This part carries a vacuum cleaner's fan motor and leads its air to a grille. Positions are in mm from the fan's axis, heights from four support pillars at (−36, 4), (−24, −28.3), (30, −27.3) and (−79.2, 79.2), each with a pilot for a 2.9 mm screw. The impeller, 56 across, fills heights 3 to 10.2 and turns anticlockwise at 16,000 rpm. The motor hangs below, its face 5.4 under the impeller: 28 across, with an 8 mm centring boss and two M2.5 holes 16 apart, for screws with heads 2.1 high. A flat lid closes the part at 11.5. The grille, 34 wide and 9 high, is centred at y = 83 and height 6.9, in a round skirt about (16, 12), and faces −x. The skirt's inner radius is 147.5 at height 3, and leans in to 147.1 at height 11.5. The motor takes 20 W and warms the part. Yearly need: 50,000.

Air leaves the impeller all round and has to be gathered with little loss, so the part is a scroll. Its wall starts about 2.5 mm from the impeller at the tongue and opens to 25.5 mm where the outlet begins. A closed channel, 20 mm wide and 9.3 mm high, leads on and flares by 45° toward the grille. Its end follows the skirt.

The motor seats against the underside, 2.4 mm below the pillars' tops, and a 23.4 mm recess above it takes the screw heads. These end at 1.7 mm, under the scroll's floor at 2.2 mm, and the impeller runs 0.8 mm above it. An 8.05 mm bore centres the motor.

That small gap calls for a plastic that keeps its size when warm and damp: glass-filled PBT rather than nylon, which swells with moisture. Walls are about 2 mm. Everything draws upward or downward, so a two-plate mould suffices. Three arms and an ear at the outlet rest on the pillars, with 3.5 mm holes right through, so that the lid can share the screws.

The model, in CadQuery:

```python
"""Fan housing. The origin is the skirt's centre: the fan's axis stands at (-16, -12), and the pillars' tops lie at z = 41."""

import math
import cadquery as cq

DRAFT = 0.6
SHELL_WALL = 2.2
RIB = 2
BOSS_D = 6.6
CLEAR = 3.3
FAN_AT = (-16, -12)
FAN_Z = 41
FAN_SEAT_Z = 38.6
FAN_DECK_Z = 52.5
EXHAUST_ANGLE, EXHAUST_IN, EXHAUST_OUT, EXHAUST_L, FLARE, EXHAUST_R = 166, 33.5, 53.5, 104, 45, 147.3
FAN_SCREWS = [(-52, -8), (-40, -40.3), (14, -39.3), (-95.2, 67.2)]
FAN_MOTOR_D = 28
FAN_MOTOR_HOLES = 16


def polar(r, angle, about=(0, 0)):
    return about[0] + r * math.cos(math.radians(angle)), about[1] + r * math.sin(math.radians(angle))


def wrap(*circles):
    """The outline of a band laid round circles (centre, radius), listed anticlockwise."""
    normals = []
    for (a, ra), (b, rb) in zip(circles, circles[1:] + circles[:1]):
        normals.append(math.degrees(math.atan2(b[1] - a[1], b[0] - a[0]) - math.acos((ra - rb) / math.dist(a, b))))
    at, r = circles[0]
    band = cq.Workplane("XY").moveTo(*polar(r, normals[-1], at))
    for k, (at, r) in enumerate(circles):
        start, end = normals[k - 1], normals[k]
        if k:
            band = band.lineTo(*polar(r, start, at))
        band = band.threePointArc(polar(r, start + (end - start) % 360 / 2, at), polar(r, end, at))
    return band.close().val()


def exhaust(along, across):
    """A point along the exhaust channel, and across from the fan's axis."""
    return polar(across, EXHAUST_ANGLE - 90, polar(along, EXHAUST_ANGLE, FAN_AT))


def scroll(grow=0, over=0):
    """The scroll, which opens anticlockwise from its tongue into the exhaust channel; this flares out to the grille in the skirt."""
    tongue = polar(30.5 + grow, 108 + 2.2 * grow, FAN_AT)
    bend = exhaust(EXHAUST_L - grow * math.tan(math.radians(FLARE / 2)), EXHAUST_OUT + grow)
    outline = (
        cq.Workplane("XY")
        .moveTo(*tongue)
        .radiusArc(polar(33 + grow, 270, FAN_AT), -31.6 - grow)
        .radiusArc(polar(40 + grow, 0, FAN_AT), -37 - grow)
        .radiusArc(exhaust(0, EXHAUST_OUT + grow), -44 - grow)
        .lineTo(*bend)
        .lineTo(*polar(60, EXHAUST_ANGLE - FLARE, bend))
        .lineTo(*exhaust(EXHAUST_L + 60, EXHAUST_IN - grow))
        .lineTo(*exhaust(19 + 1.15 * grow, EXHAUST_IN - grow))
        .close()
    )
    return cq.Sketch().face(outline.val()).circle(EXHAUST_R + over, mode="i").clean()


def under_skirt():
    """Cuts the exhaust's mouth to the lean of the shell's skirt."""
    top = FAN_DECK_Z + RIB + 1
    return (
        cq.Workplane("XZ")
        .polyline([(EXHAUST_R + 0.1, FAN_Z - 1), (EXHAUST_R - 0.7, top), (170, top), (170, FAN_Z - 1)])
        .close()
        .revolve(360, (0, 0, 0), (0, 1, 0))
    )


def fan_plan():
    d = BOSS_D + 0.8
    plan = scroll(RIB, 1)
    for screw in FAN_SCREWS[:3]:
        plan = plan.face(wrap((screw, d / 2), (FAN_AT, d / 2)))
    return plan.face(
        wrap((FAN_SCREWS[3], d / 2), (exhaust(EXHAUST_L + 0.5, EXHAUST_OUT + 2), 0.8), (exhaust(EXHAUST_L - 15, EXHAUST_OUT + 1), 0.8))
    ).clean()


# The pocket and the screw holes narrow downward from the deck
pocket = (
    cq.Workplane("XY")
    .placeSketch(scroll(0, 4).vertices().fillet(RIB))
    .extrude(FAN_DECK_Z - FAN_Z - SHELL_WALL, taper=DRAFT)
    .faces(">Z")
    .edges()
    .fillet(SHELL_WALL / 2)
    .mirror("XY")
    .translate((0, 0, FAN_DECK_Z))
)
screw_holes = (
    cq.Workplane("XY")
    .pushPoints(FAN_SCREWS)
    .circle((CLEAR + 0.2) / 2)
    .extrude(FAN_DECK_Z - FAN_Z + 0.5, taper=DRAFT)
    .mirror("XY")
    .translate((0, 0, FAN_DECK_Z))
)

# The motor's seat, its recess, and the holes for its shaft and screws
seat = cq.Workplane("XY", origin=(*FAN_AT, FAN_SEAT_Z))
motor_seat = seat.circle(FAN_MOTOR_D / 2).extrude(FAN_Z - FAN_SEAT_Z)
motor_recess = seat.workplane(offset=RIB).circle(23.4 / 2).extrude(FAN_DECK_Z - FAN_SEAT_Z - RIB)
shaft_hole = seat.circle(8.05 / 2).extrude(FAN_Z - FAN_SEAT_Z)
motor_holes = (
    seat.pushPoints([(FAN_MOTOR_HOLES / 2, 0), (-FAN_MOTOR_HOLES / 2, 0)])
    .circle(2.8 / 2)
    .extrude(FAN_Z - FAN_SEAT_Z)
)

housing = (
    cq.Workplane("XY", origin=(0, 0, FAN_Z))
    .placeSketch(fan_plan())
    .extrude(FAN_DECK_Z - FAN_Z, taper=DRAFT)
    .cut(pocket)
    .cut(under_skirt())
    .union(motor_seat)
    .cut(motor_recess)
    .cut(shaft_hole)
    .cut(motor_holes)
    .cut(screw_holes)
)

result = housing
```
